A wrist joint's leads, three of 2.2 mm with plugs, pass through its middle, where the motor's shaft spins at up to 3,000 rpm. This part shields them, turns with the joint's output and carries the output's encoder ring at the rear. From the output flange's inner face, the flange has a 17 bore and is 5 thick outward. Rearward, the spinning shaft's 17 bore runs from 53.5 to 91.5, a 15 x 21 x 4 bearing sits from 92 to 96, and the encoder ring, bore 15, follows from 96 to 104; an M3 set screw in its last 4.5 mm fixes it, and it has to come off again for repairs. The tube goes in from the output side. Torque is negligible, but it may not slip or rub. Yearly need: 150.

Everything behind the flange must pass a 17 bore, so the tube steps down toward the rear. The long middle is 16 outside, which leaves 0.5 all round to the spinning shaft. The bore is 12, the most that still gives the 15 mm seats a wall of about 1.5, so that plugs go through.

At the flange it grows to 17.06 for a press fit, after a short taper that leads it in. A collar of 22, 1.5 thick, stops it against the flange's outer side. The press fit and the rear bearing hold it at both ends, so the middle can't whip against the shaft.

The bearing's seat is 15.012, a light press against the shoulder at 92. The encoder's seat is 14.97, so the ring slides on and off by hand. A flat 0.3 deep under the set screw keeps its burr from jamming the ring.

I turn it from 6061-T6 tube, supported on a centre, as it is 110.5 long and slim. The bore's front edge is chamfered 1 to spare the leads.

The part in build123d (millimetres):

```python
"""Small cable tube. Its z runs along the axis toward the output side; the output flange's inner face lies on z = 50."""

import math
from types import SimpleNamespace as Sizes
from build123d import *

RUNNING_GAP = 1
FIT_PLAY = 0.03
BEARING_GRIP = 0.012
TUBE_GRIP = 0.06
BAND_STEP = 1.5
BAND_STRETCH = 1.5
CAP_WALL = 2.5
CAP_THREAD = 4.6  # how far a cap's screws enter their standoffs
CLUTCH_T = 1.5
MAGNET_OVER = 1
COVER_RIM = 3.5
COVER_T = 11
TUBE_BEARING_W = 4
AXIAL_GAP = 0.5
RING_W = 3
RING_STEP = TUBE_BEARING_W + 2 * AXIAL_GAP
RING_HUB = 4.5
RING_SCREW = 2
RING_FLAT = 0.3
TUBE_STEP = 1
PIN_D = 4
BOARD_T = 1.6


def neck_sizes(**sizes):
    """The sizes of a neck and of the spigot that it takes."""
    s = Sizes(**{"deep": sizes["band"], **sizes})
    s.band_seat = s.neck - 2 * BAND_STEP
    s.band_bore = s.band_seat - BAND_STRETCH
    s.clock_deep = s.clock_l + 0.5 - (s.band_seat - s.spigot) / 2
    return s


def module(**sizes):
    """The sizes of one joint module, with the heights of its stack from the output back to the cap."""
    s = neck_sizes(**sizes)
    s.neck_floor = s.neck_face - s.band
    s.mouth = s.gear_od + 0.5
    s.seat = s.front - s.gear_out
    s.gear_end = s.seat - s.gear_depth
    s.input = s.seat - s.gear_in
    s.stack_top = s.input - MAGNET_OVER
    s.stack_end = s.stack_top - s.stack
    s.hub_end = s.input - s.hub
    s.clutch = 2 * (s.pin_r - PIN_D / 2 - 1)
    s.clutch_seat = s.hub_end + s.star_t + s.wave_h + (s.nested - 1) * s.wave_t
    s.cover_seat = s.hub_end - CLUTCH_T - 2
    s.cover_back = s.cover_seat - COVER_T
    s.shaft_end = s.cover_back - AXIAL_GAP - RING_W
    s.ring_z = s.shaft_end - RING_STEP
    s.tube_shoulder = s.shaft_end - AXIAL_GAP
    s.tube_seat = s.tube - TUBE_STEP
    s.tube_end = s.ring_z - RING_W - RING_HUB
    s.board_z = s.cover_seat - COVER_RIM - s.lower_post
    s.cap_seat = s.board_z - BOARD_T - s.upper_post
    s.cap_land = s.cap_l - CAP_THREAD
    s.cap_end = s.cap_seat - s.cap_land - CAP_WALL
    s.spigot_end = s.front + RUNNING_GAP + s.band
    s.web_top = s.front + s.web
    return s


SMALL = module(
    name="Small", barrel=84, front=50, rear=39, slant=9, cap_round=5,
    neck=78, neck_face=51.5, band=9, spigot=68, neck_m=3, neck_l=8, neck_n=6, clock_l=8,
    pocket_floor=35.5, pocket_z=(-28, 18), pocket_w=40, way_x=32.5,  # cable way
    gear_od=78, gear_flange=7, gear_pcd=71, gear_n=8, gear_m=3, gear_l=12, gear_body=64, gear_depth=28.5,  # size 17 reducer
    gear_out=20, gear_in=35.5, gear_bore=19, out_d=54, out_pcd=40, out_l=10, in_d=33, in_pcd=27.5,
    stator=60, stack=10, winding=4.5, rim=1.8, stator_bore=43, rotor_bore=33, hub=18, rotor_l=25,  # frameless motor
    shaft=20, shoulder=21.6, shaft_bore=17, bearing=32, preload=(31.6, 26.4), tube=16, tube_bore=12, tube_bearing=21, bridge=42, web=5, recess=48, seal=1.5,
    star=48, star_t=1.5, pin_r=23, pilot=32.8, wave=(39.6, 33.2), waves=4, nested=1, wave_t=0.45, wave_h=1.9, wave_free=2.6,  # brake and its slip clutch
    cover=76, cover_hub=59, post_r=34, lower_post=25, upper_post=8, cap_l=6, ring=30, board=75, board_hole=14,
    phase=1.4, inner_plug=12, outer_plug=22, motor_plug=(23, 8.5), pegs=[(18.4, 8.5)],  # the mouths of the sockets
)
CUT = Mode.SUBTRACT


def sin(degrees):
    return math.sin(math.radians(degrees))


def tan(degrees):
    return math.tan(math.radians(degrees))


def block(x0, x1, y0, y1, z0, z1, mode=Mode.ADD):
    with Locations(((x0 + x1) / 2, (y0 + y1) / 2, (z0 + z1) / 2)):
        Box(abs(x1 - x0), abs(y1 - y0), abs(z1 - z0), mode=mode)


def shape(points, plane=Plane.XY):
    """A face through corners (x, y) or (x, y, radius)."""
    path = []
    for before, here, after in zip([points[-1], *points], points, [*points[1:], points[0]]):
        p, r = Vector(*here[:2]), here[2] if len(here) > 2 else 0
        u, v = (Vector(*before[:2]) - p).normalized(), (Vector(*after[:2]) - p).normalized()
        half = u.get_angle(v) / 2
        path.append((p + u * (r / tan(half)), p + (u + v).normalized() * (r / sin(half) - r), p + v * (r / tan(half))) if r else (p, None, p))
    edges = []
    for (start, middle, end), following in zip(path, [*path[1:], path[0]]):
        if middle is not None:
            edges.append(Edge.make_three_point_arc(start, middle, end))
        if (following[0] - end).length > 1e-6:
            edges.append(Edge.make_line(end, following[0]))
    face = Face(Wire(edges))
    return plane.location * (face if face.normal_at().Z > 0 else -face)


def chamfered(outline):
    """A turned outline of (r, z) or (r, z, chamfer), with its chamfers drawn out."""
    points = []
    for before, here, after in zip([outline[-1], *outline], outline, [*outline[1:], outline[0]]):
        p = Vector(*here[:2])
        ends = [p + (Vector(*n[:2]) - p).normalized() * here[2] for n in (before, after)] if len(here) > 2 else [p]
        points += [(q.X, q.Y) for q in ends]
    return points


def turn(outline, mode=Mode.ADD):
    revolve(shape(chamfered(outline), Plane.XZ), Axis.Z, mode=mode)


def cable_tube_outline(s):
    """From the rear: seats of the output's encoder ring and of the bearing, the length that runs clear inside the rotor, press fit in the output flange, collar."""
    bore, r, grip = s.tube_bore / 2, s.tube / 2, (s.tube + TUBE_STEP + TUBE_GRIP) / 2
    seat, journal = (s.tube_seat - FIT_PLAY) / 2, (s.tube_seat + BEARING_GRIP) / 2
    return [(bore, s.tube_end, 0.3), (seat, s.tube_end, 0.3), (seat, s.ring_z), (journal, s.ring_z + AXIAL_GAP), (journal, s.tube_shoulder), (r, s.tube_shoulder),
            (r, s.front - 1), (grip, s.front + 1), (grip, s.web_top), (r + 3, s.web_top), (r + 3, s.web_top + 1.5), (bore, s.web_top + 1.5, 1)]


def ring_screw(s):
    """On the cable tube's flat, with z pointing outward."""
    return Pos(s.tube_seat / 2 - RING_FLAT, 0, s.ring_z - RING_W - RING_SCREW) * Rot(0, 90, 0)


s = SMALL

with BuildPart() as part:
    turn(cable_tube_outline(s))
    block(ring_screw(s).position.X, s.tube, -s.tube, s.tube, s.tube_end, s.ring_z - RING_W, CUT)

result = part.part
```
